- The underside of a robot's forearm housing gets knocked against fixtures and transport stands. A small buffer should take those knocks before the aluminium does.
- It sits on a flat, round seat of 38 mm diameter that faces down, with an M6 thread 10 mm deep at its centre.
- It is not an end stop: a separate damper limits the joint. Expect light blows at hand speed, from any side.
- Oil, coolant and chips.
- A fitter should be able to change it with one hex key.
- 1,500 a year.

One screw and no metal insert keep this a simple pressing in NBR, which stands oil. The foot is 36 mm across, just inside the 38 mm seat, and the body narrows to 28 over its height of 24. That slope resists side blows and lets the piece leave its mould.

The screw must never be what strikes. Its head sits in a 12 mm well over a rubber floor 8 mm thick. Straight on the rubber, the head would bear on a ring only (10 − 6.6) / 2 = 1.7 mm wide. A side blow of 200 N at the rim would pull there with about 200 × 24 / 18 = 267 N, or 6 MPa, and could drag the floor over the head. So a plain M6 washer, 12 across and 1.6 thick, goes under the head: it fits the well and brings this down to 3.4 MPa. An M6 head is 6 high, so 24 − 8 − 1.6 − 6 = 8.4 mm of rubber can squash before metal touches. A screw 16 long leaves 6.4 mm in the thread, which is enough for this load. The rim is rounded by 4, so that it does not tear on a sharp fixture. The floor creeps under the screw head, so the screw needs threadlocker and not a high torque.

CAD program (build123d, mm):

```python
"""Bumper, drawn upside down: its foot lies on z = 0, and +z points down, away from the seat."""

import math
from typing import NamedTuple
from build123d import *

FLOOR = Location()
STOCK = 3
PITCH = {3: 0.5, 4: 0.7, 5: 0.8, 6: 1, 8: 1.25, 10: 1.5, 12: 1.75, 16: 2}
PLUGS, PLUG_PITCH = {"DIN906": "taper screw plug DIN 906", "DIN908": "screw plug with seal DIN 908"}, {10: 1, 12: 1.5, 16: 1.5}
CLEARANCE = {3: 3.4, 4: 4.5, 5: 5.5, 6: 6.6, 8: 9, 10: 11, 12: 13.5, 16: 17.5}
COUNTERBORE = {4: 8, 5: 10, 6: 11, 8: 15, 10: 18, 12: 20, 16: 26}
WAYS = {sign + axis: Vector(*((axis == k) * int(sign + "1") for k in "XYZ")) for sign in "+-" for axis in "XYZ"}
CENTRE = (0, 0)


def spot(way, level, at=CENTRE):
    """The point at a level on the axis of way; at gives the other two coordinates in their order."""
    p = list(at[:2])
    p.insert("XYZ".index(way[1]), level)
    return Vector(*p)


def on(way, level=0, at=CENTRE, turned=0):
    """A place whose z points along way."""
    return Plane(spot(way, level, at), WAYS["+Y" if way[1] == "X" else "+X"], WAYS[way]).location * Rot(0, 0, turned)


def sign(way):
    return int(way[0] + "1")


def outline(corners, way="+Z", level=0):
    """A sketch through corners (a, b) or (a, b, radius)."""
    points, runs = [spot(way, level, c) for c in corners], []
    for k, (p, c) in enumerate(zip(points, corners)):
        u, v = (points[k - 1] - p).normalized(), (points[(k + 1) % len(points)] - p).normalized()
        half, r = math.radians(u.get_angle(v)) / 2, c[2] if len(c) > 2 else 0
        runs.append([p + u * (r / math.tan(half)), p + (u + v).normalized() * (r / math.sin(half) - r), p + v * (r / math.tan(half))] if r else [p])
    edges = []
    for run, following in zip(runs, runs[1:] + runs[:1]):
        edges += [Edge.make_three_point_arc(*run)] if len(run) > 1 else []
        edges += [Edge.make_line(run[-1], following[0])] if (run[-1] - following[0]).length > 1e-6 else []
    return Face(Wire(edges))


def turn(profile, place=FLOOR, mode=Mode.ADD):
    """Revolves a half section of (r, z) or (r, z, radius) about the z of a place."""
    revolve(place * outline(profile, "+Y"), Axis.Z.located(place), mode=mode)


class Holes(NamedTuple):
    """kind: drill, flat (flat bottom), tap or ream. The drill meets metal up to `above` over the level."""
    name: str
    way: str
    level: float
    at: list
    d: float
    depth: float
    kind: str = "drill"
    above: float = 0
    fine: bool = False

    @property
    def pitch(self):
        return (PLUG_PITCH if self.fine else PITCH)[self.d]

    def places(self):
        return [p * Pos(0, 0, self.level) if isinstance(p, Location) else on(self.way, self.level, p) for p in self.at]

    def drilled(self):
        """Diameter and depth of the drill that goes first."""
        if self.kind == "tap":
            return round(self.d - self.pitch + 0.001, 1), self.depth + 2 * self.pitch
        return (round(self.d - 0.5 if self.d > 13 else self.d - 0.2, 1), self.depth + 1) if self.kind == "ream" else (self.d, self.depth)

    def tools(self):
        d, depth = self.drilled()
        point = 0 if self.kind == "flat" else d / 2 / math.tan(math.radians(59))
        pilot = [(d / 2, -depth), (d / 2, -self.depth)] if d < self.d else []
        hole = Solid.revolve(outline([(0, -depth - point), *pilot, (self.d / 2, -self.depth), (self.d / 2, self.above), (0, self.above)], "+Y"), 360, Axis.Z)
        return [place * hole for place in self.places()]


class Screws(NamedTuple):
    """Equal screws whose heads bear at level; their thread begins grip further in."""
    standard: str
    d: float
    length: float
    way: str
    level: float
    at: list
    grip: float = 0

    def through(self, name):
        return Holes(name, self.way, self.level, self.at, CLEARANCE[self.d], self.grip + 1)

    def sunk(self, name, above=STOCK + 1, d=None):
        return Holes(name, self.way, self.level, self.at, d or COUNTERBORE[self.d], 0, "flat", above)

    def tapped(self, name, above=0):
        holes = Holes(name, self.way, self.level - sign(self.way) * self.grip, self.at, self.d, self.length - self.grip, "tap", above, self.standard in PLUGS)
        return holes._replace(depth=holes.depth + 2 * holes.pitch)

    def places(self):
        return Holes("", self.way, self.level, self.at, self.d, 0).places()


BUMPER_SCREW = Screws("ISO4762", 6, 16, "-Z", 68, [(-258, 0)], 8)  # level and place are those on the robot; only the grip, the floor's thickness of 8, shapes the bumper

with BuildPart() as part:
    turn([(3.3, 0), (18, 0), (14, 24, 4), (6, 24), (6, BUMPER_SCREW.grip), (3.3, BUMPER_SCREW.grip)])  # the well takes a plain M6 washer under the screw's head

result = part.part
```
